A small rubber suction cup needs a rigid mount that joins it to a robot's tool plate and carries its vacuum, up to 0.9 bar. Take the cup's flat top, 7 mm across, as datum. Below it on the same axis the rubber has a 3.15 mm bore for 2.6 mm, then a 4.4 mm pocket that is straight for 0.5 mm and narrows at 15° a side to a 3.3 mm passage, open to 8 mm below the datum. The cup is pushed on and pulled off by hand, yet must stay on under 10 N.

The plate's face lies at most 5 mm above the datum and is flat over 8 mm. Its port is M5 x 0.8, 6H, with 5 mm of full thread and a 60° countersink 6.3 mm at the mouth, where an O-ring of 4 mm bore and 1 mm cord must seal. A standard spanner tightens the mount dry to 1.5 N m. The yearly need is 50,000.

Everything lies on one axis, so the piece is turned complete from 7 mm hexagon bar, whose drawn flats serve the spanner. Free-cutting brass suits that volume, and nickel protects it.

Tightening pulls hardest on the undercut that holds the O-ring, 4 mm outside with a 2 mm bore. At 1.5 N m, with a dry torque factor of 0.25, the preload is 1,200 N, or 127 MPa over 9.4 mm². Torsion brings that to about 168 MPa, roughly 0.54 of yield. The undercut is 1 mm wide like the cord, and the thread crests keep the ring from falling off.

Below the hex, a 3.5 mm stem stretches the rubber bore by 11% to seal it. The stem is 2.5 mm long, 0.1 mm less than the collar, so the cup stays seated. The 4.7 mm head has a flat back to resist the pull. Its 15° lead-in starts from a 3 mm tip, which enters the free bore and spreads the rubber gently.

The part in build123d (millimetres):

```python
"""Fitting."""

from math import ceil, cos, radians, tan
from build123d import *

HEX_AF = 7  # spanner size 7, ISO 272; tightened dry to 1 to 1.5 N m, 0.54 of yield in the undercut
HEX_H = 3
HEX_TURNED_D = 8  # skims the six corners to narrow lands
STUD_L = 4
STUD_CHAMFER = 0.45
THREAD_D = 5  # M5 x 0.8, ISO 261, right hand: mount and vacuum port in one
THREAD_PITCH = 0.8
THREAD_ANGLE = 60
THREAD_CREST_D = 4.9  # crest, root and root width give class 6g, ISO 965, with room for the nickel
THREAD_ROOT_D = 4.05
THREAD_ROOT_W = 0.2
UNDERCUT_D = 4  # thread relief and seat of the O-ring
UNDERCUT_W = 1
UNDERCUT_RAMP = 0.3  # from the relief up to the crests
BORE_D = 2  # air passage
BORE_CHAMFER = 0.2  # at the stud's end
STEM_D = 3.5
STEM_L = 2.5
HEAD_D = 4.7  # retaining head with a flat back
HEAD_L = 3.5
HEAD_TIP_D = 3  # enters the free collar
HEAD_LEAD_ANGLE = 15  # shallow, so that it spreads the collar and doesn't roll it inward
HEAD_EDGE = 0.1  # broken so that it can't cut the rubber
HEX_CORNERS = HEX_AF / cos(radians(30))
HEX_CHAMFER = (HEX_TURNED_D - HEX_AF) / 2  # 45 degrees at both ends, down to the flats
STUD_TOP = HEX_H + STUD_L
THREAD_END = HEX_H + UNDERCUT_W - THREAD_ROOT_W / 2  # the groove runs out in the undercut
THREAD_TURNS = ceil((STUD_TOP - THREAD_END) / THREAD_PITCH + 0.5)
HEAD_TIP = -(STEM_L + HEAD_L)
HEAD_LEAD_L = (HEAD_D - HEAD_TIP_D) / 2 / tan(radians(HEAD_LEAD_ANGLE))


def corner(sketch, point):
    """The vertex of a half section at (r, z)."""
    return sketch.vertices().sort_by_distance(point)[0]


def thread_groove():
    """One turn of the stud's groove, rising from z = 0."""
    root, mouth = THREAD_ROOT_D / 2, THREAD_D / 2
    half_root = THREAD_ROOT_W / 2
    half_mouth = half_root + (mouth - root) * tan(radians(THREAD_ANGLE / 2))
    with BuildPart() as groove:
        with BuildLine() as path:
            Helix(THREAD_PITCH, THREAD_PITCH, root)
        with BuildSketch(Plane.XZ):
            Polygon((root, -half_root), (mouth, -half_mouth), (mouth, half_mouth), (root, half_root), align=None)
        sweep(path=path.line, is_frenet=True)
    return groove.part


groove = thread_groove()
with BuildPart() as fitting:
    # hex, its corners skimmed and both ends chamfered
    with BuildSketch():
        RegularPolygon(HEX_CORNERS / 2, 6)
    extrude(amount=HEX_H)
    with BuildSketch(Plane.XZ) as blank:
        Rectangle(HEX_TURNED_D / 2, HEX_H, align=Align.MIN)
        chamfer(blank.vertices().group_by(Axis.X)[-1], HEX_CHAMFER)
    revolve(axis=Axis.Z, mode=Mode.INTERSECT)
    # stud with its undercut
    with BuildSketch(Plane.XZ) as stud:
        Polygon(
            (0, HEX_H),
            (UNDERCUT_D / 2, HEX_H),
            (UNDERCUT_D / 2, HEX_H + UNDERCUT_W),
            (THREAD_CREST_D / 2, HEX_H + UNDERCUT_W + UNDERCUT_RAMP),
            (THREAD_CREST_D / 2, STUD_TOP),
            (0, STUD_TOP),
            align=None,
        )
        chamfer(corner(stud, (THREAD_CREST_D / 2, STUD_TOP)), STUD_CHAMFER)
    revolve(axis=Axis.Z)
    for turn in range(THREAD_TURNS):
        with Locations((0, 0, THREAD_END + turn * THREAD_PITCH)):
            add(groove, mode=Mode.SUBTRACT)
    # stem and retaining head
    with BuildSketch(Plane.XZ) as stem:
        Polygon(
            (0, HEAD_TIP),
            (HEAD_TIP_D / 2, HEAD_TIP),
            (HEAD_D / 2, HEAD_TIP + HEAD_LEAD_L),
            (HEAD_D / 2, -STEM_L),
            (STEM_D / 2, -STEM_L),
            (STEM_D / 2, 0),
            (0, 0),
            align=None,
        )
        chamfer(corner(stem, (HEAD_D / 2, -STEM_L)), HEAD_EDGE)
    revolve(axis=Axis.Z)
    # air passage
    Hole(BORE_D / 2)
    chamfer(fitting.edges(Select.LAST).filter_by(GeomType.CIRCLE).sort_by(Axis.Z)[-1], BORE_CHAMFER)

result = fitting.part
```
